A signal lamp has to shine round each rear corner of a sheet-metal cabinet, so that it is seen from the side and from behind. The corner is cut off at 45°, 60 mm along each face, and a slot 20 mm high runs across the slant and 50 mm on along both faces. Behind the slant sits a light module with a face of 50 × 16 mm, which the lens must carry. There is no load beyond daily wiping with water and neutral detergent. Two corners on 20 vehicles make 40 lenses a year.

The lens has the same outline over its whole height, so it can be laser-cut from 20 mm acrylic sheet, with no mould. A lens as thick as the slot is high would have no play, and cast sheet sold as 20 mm can be some 2 mm thicker or thinner, so many lenses would not go in. Before cutting, a sheet that measures at least 20 mm is therefore milled to 19.4 mm, which leaves 0.3 mm for the glue above and below.

Its outer faces follow the cabinet's, so it sits flush and leaves no ledge for dirt. Each leg is 49.7 mm long, which leaves 0.3 mm at the slot's end for the glue and for errors in the sheet metal.

The strip is 14 mm deep. On the inside of the slant this leaves a flat face 73 mm long, enough for the 50 mm module to be glued on, and the light enters there and spreads into both legs. The outline is symmetrical about the slant, so the same lens fits the left and right corners.

CAD program (OpenSCAD, mm):

```openscad
// Tail lens. The origin is where the side and the back would meet.

$fn = 96;

TAIL_CHAMFER = 60;
TAIL_LAMP = 50;
TAIL_LAMP_Z = [860, 880];
LENS_DEEP = 14;
LENS_GLUE = 0.3;    // gap to the slot's ends and edges; the sheet is milled to suit

c = TAIL_CHAMFER;
end = TAIL_CHAMFER + TAIL_LAMP - LENS_GLUE;
d = LENS_DEEP;
inner = c + d * tan(22.5);

translate([0, 0, LENS_GLUE])
    linear_extrude(TAIL_LAMP_Z[1] - TAIL_LAMP_Z[0] - 2 * LENS_GLUE)
        polygon([[end, 0], [end, d], [inner, d], [d, inner], [d, end], [0, end], [0, c], [c, 0]]);
```
